Design the holder for a safety scanner that looks ahead from the front of a forklift's wheel arm. One serves each side of the truck, so 400 a year.

Positions are y forward of the wheel axle and z above the floor, all on the arm's inner face:

- The arm has two M8 threads at y 88, z 128 and 158, and ends at y 110.
- The scanner's axis is at y 140. Its back has two M6 threads at y 122 and 158, both at z 88.
- A 14 mm plug leaves the scanner's back at y 140, z 120 and must stay free.
- The scanner looks out between z 130 and 170. Ahead of the arm's end nothing may stand in that band.
- The scanner weighs 0.55 kg; expect a sideways knock of 300 N.
- Nothing lower than z 65.

The two pairs of threads lie round a corner from each other, so the bracket is a flat L. An upright leg takes the arm's screws and a foot reaches forward under the plug to the scanner's. The foot's top edge is at z 102, which leaves 11 mm to the plug and 28 mm to the scanner's window.

Both limbs are 28 mm wide and 6 mm thick. A 300 N knock at the scanner's axis acts 36 mm from the leg's edge: 10.8 N m on the foot, or 64 MPa. At the top of the window, z 170, it also acts 82 mm above the foot's middle and twists it with 24.6 N m, or 85 MPa in shear. Together that is an equivalent stress of 160 MPa. Mild steel S235 yields at 235 MPa, so it holds with a factor of about 1.5.

It is laser cut and painted, with no bends. Being flat, one piece serves both sides. Holes are 9 mm for the arm and 6.6 mm for the scanner, and the corners are rounded at 6 mm.

The model, in CadQuery:

```python
"""Nose bracket. On the arm's inner face; the scanner's blind quarter looks at it."""

import cadquery as cq

CLEAR = {3: 3.4, 4: 4.5, 5: 5.5, 6: 6.6, 8: 9, 10: 11, 12: 13.5, 16: 17.5, 20: 22}  # clearance holes, ISO 273 medium
SIDE_VIEW = cq.Workplane("YZ")  # sketches in (y, z); they extrude toward +x


def grid(xs, ys):
    return [(x, y) for x in xs for y in ys]


def both(value):
    return (-value, value)


def mid(span):
    return (span[0] + span[1]) / 2


SCAN_Z = 150  # the plane of all four scanners: 50 under the top of the lying test piece of ISO 3691-4
SCANNER_WINDOW = (60, 100)
NOSE_SCANNER, NOSE_SCREWS = (140, SCAN_Z - mid(SCANNER_WINDOW)), grid((88,), (128, 158))  # y and z of the scanners that look ahead under the raised forks


def around(centre, points):
    return [(centre[0] + u, centre[1] + v) for u, v in points]


SCANNER_BRACKET_T = 6
SCANNER_SCREWS = grid(both(18), (18,))

y, z = NOSE_SCANNER
back, top = NOSE_SCREWS[0][0] - 12, NOSE_SCREWS[1][1] + 12
low, high = (z + SCANNER_SCREWS[0][1] + v for v in both(14))

result = (
    SIDE_VIEW
    .polyline([(back, low), (y + 30, low), (y + 30, high), (back + 28, high), (back + 28, top), (back, top)])
    .close()
    .extrude(SCANNER_BRACKET_T)
    .edges("|X")
    .fillet(6)
    .copyWorkplane(cq.Workplane("YZ"))
    .pushPoints(NOSE_SCREWS)
    .circle(CLEAR[8] / 2)
    .cutThruAll()
    .copyWorkplane(cq.Workplane("YZ"))
    .pushPoints(around(NOSE_SCANNER, SCANNER_SCREWS))
    .circle(CLEAR[6] / 2)
    .cutThruAll()
)
```
